At the far end of a belt-driven linear module, the belt turns back round a free-running wheel.

- The belt is AT10, 50 mm wide, with teeth 2.5 mm deep on the inside and a back 2 mm thick. The backs of its runs must stay 94.5 mm apart, as on the drive pulley.
- The wheel turns on a fixed 20 mm axle through two sealed 6204 bearings (20 × 47 × 14). Circlips on the axle bear on them from outside, 56 mm apart.
- Its housing has a window 64 mm wide and 99 mm high.
- The belt must not wander off.
- Allow 3.5 kN radially, and up to 1,040 rpm.
- Dust may enter; no service is planned between belt changes.
- 400 are needed a year.

No torque passes here, so the wheel needs no teeth. The belt's teeth ride on a smooth track of 94.5 − 2 × (2 + 2.5) = 85.5 mm, which keeps both backs level with those at the drive pulley.

The piece is turned from 6061-T6, with track, bore and grooves in one chucking so that they run true to each other. The track is 52 mm wide between two 2 mm rims. At 95 mm the rims stand just above the belt's back and leave 2 mm to the window.

The bore is 46.98 mm, so the turning outer rings sit tight. Each bearing lies flush with one end of the 56 mm wheel, against an internal circlip whose groove is 1.85 mm wide. The bearings are as far apart as the width allows, which resists tilting when the belt pulls off centre.

The part in build123d (millimetres):

```python
"""Idler."""

import math
from types import SimpleNamespace as Sizes
from build123d import *

LEAD_IN = 0.5  # chamfer at the mouth of each bearing seat
N7 = 0.02
B6204 = (20, 47, 14)
BORE_CIRCLIP = (41, 49.5, 1.75)  # DIN 472, 47: inside, groove, thickness
CIRCLIP_PLAY = 0.1
AT10 = Sizes(pitch=10, under=1.8, depth=2.5, mouth=7.4, root=5.2, tip=0.6, back=2)  # tooth spaces for an AT10 belt
X_TEETH = 29
IDLER = Sizes(width=56, flange=95, rim=2, axle=93.4, screw_y=38, way=(94, 20.5))
IDLER_SEAT, IDLER_BORE = IDLER.width / 2 - B6204[2], B6204[1] - N7


def pulley_d(belt, teeth):
    return round(teeth * belt.pitch / math.pi - belt.under, 1)


X_PULLEY_D = pulley_d(AT10, X_TEETH)
IDLER_TRACK = X_PULLEY_D - 2 * AT10.depth  # the belt rides on its teeth there, so its back runs level with that on the pulley


def polygon(points):
    with BuildSketch() as sketch:
        Polygon(*points, align=None)
    return sketch.sketch


def turn(profile, mode=Mode.ADD):
    """Revolves a profile of (diameter, z) about the z axis."""
    revolve(Plane.XZ * polygon([(d / 2, z) for d, z in profile]), Axis.Z, mode=mode)


def sleeve(bore, outside, start, end, mode=Mode.ADD):
    turn([(bore, start), (outside, start), (outside, end), (bore, end)], mode)


IDLER_GROOVES = [(-IDLER_SEAT, BORE_CIRCLIP[2] + CIRCLIP_PLAY - IDLER_SEAT), (IDLER_SEAT - BORE_CIRCLIP[2] - CIRCLIP_PLAY, IDLER_SEAT)]

end, bore, c = IDLER.width / 2, IDLER_BORE, LEAD_IN
with BuildPart() as idler:
    turn([(bore, c - end), (bore + 2 * c, -end), (IDLER.flange, -end), (IDLER.flange, end), (bore + 2 * c, end), (bore, end - c)])
    sleeve(IDLER_TRACK, IDLER.flange + 1, IDLER.rim - end, end - IDLER.rim, Mode.SUBTRACT)
    for groove in IDLER_GROOVES:
        sleeve(bore - 1, BORE_CIRCLIP[1], *groove, Mode.SUBTRACT)

result = idler.part
```
